When a circuit breaker opens under a short circuit, the arc between its contacts must be drawn down into a stack of plates, split up and cooled. You are designing one plate of that stack; each breaker has two stacks of twelve, so 24,000,000 are needed a year. The plates stand upright, 1.2 mm apart from middle to middle, between two insulating cheeks that are 0.5 mm thick and 6.0 mm apart inside. Each cheek has slots 0.6 mm wide and 3.9 mm long, centred alternately 4 mm above and 4 mm below mid-height, and a plate that meets a high slot on one side meets a low one on the other. The chamber is 20.2 mm high, and the arc comes from above.

The plate must attract the arc, so it is magnetic: mild steel strip, blanked in one piece and zinc plated. At 24 million a year a flat blank with no forming is the only sensible shape.

It is 0.6 mm thick to suit the slots, which leaves 0.6 mm of air to the next plate. The body is 6 mm wide and 20 mm high and fills the chamber.

A notch opens at the top, 3.4 mm wide. It narrows to 1 mm within 5 mm and ends 7.5 mm down. Steel on both sides of the arc pulls it towards the narrow end, away from the contacts.

One tab sits high on one side and one low on the other, each 4 mm long and 0.5 mm deep. They press into the 3.9 mm slots and hold the stack together. Turning every second plate over suits the alternating slots, so a single blank serves all twelve places. The outer corners are rounded.

The model, in FreeCAD:

```python
"""Arc plate."""

import math

import FreeCAD as App
import Part
from FreeCAD import Vector

STRIP_W = 7
ARC_T = 0.6
ARC_LONG = 20
TAB = 4
TAB_AT = 4
CHEEK_SIZE = (15, ARC_LONG, 0.5)


def outline(*points):
    """A face from corners (x, y) or (x, y, radius)."""
    corners = [Vector(p[0], p[1], 0) for p in points]
    bends = []
    for i, p in enumerate(points):
        corner = corners[i]
        if len(p) == 2:
            bends.append((corner,))
            continue
        radius = p[2]
        back = (corners[i - 1] - corner).normalize()
        ahead = (corners[(i + 1) % len(corners)] - corner).normalize()
        half = back.getAngle(ahead) / 2
        start = corner + back * (radius / math.tan(half))
        middle = corner + (back + ahead).normalize() * (radius / math.sin(half) - radius)
        end = corner + ahead * (radius / math.tan(half))
        bends.append((start, middle, end))
    edges = []
    for a, b in zip(bends, bends[1:] + bends[:1]):
        if len(a) == 3:
            edges.append(Part.Arc(*a).toShape())
        edges.append(Part.LineSegment(a[-1], b[0]).toShape())
    return Part.Face(Part.Wire(edges))


def straight(profile, z0, z1):
    return profile.translated(Vector(0, 0, z0)).extrude(Vector(0, 0, z1 - z0))


ARC_HALF = STRIP_W / 2 - CHEEK_SIZE[2]


def arc_side(s):
    low, top = s * TAB_AT - TAB / 2, s * TAB_AT + TAB / 2
    edge = [(ARC_HALF, -ARC_LONG / 2, 0.4), (ARC_HALF, low), (STRIP_W / 2, low, 0.2), (STRIP_W / 2, top, 0.2), (ARC_HALF, top),
            (ARC_HALF, ARC_LONG / 2, 0.3), (1.7, ARC_LONG / 2, 0.3), (0.5, 5), (0.5, 2.5, 0.4)]
    return [(s * x, *rest) for x, *rest in edge]


ARC_OUTLINE = arc_side(1) + arc_side(-1)[::-1]

plate = straight(outline(*ARC_OUTLINE), -ARC_T / 2, ARC_T / 2)

result = plate
Part.show(result)
```
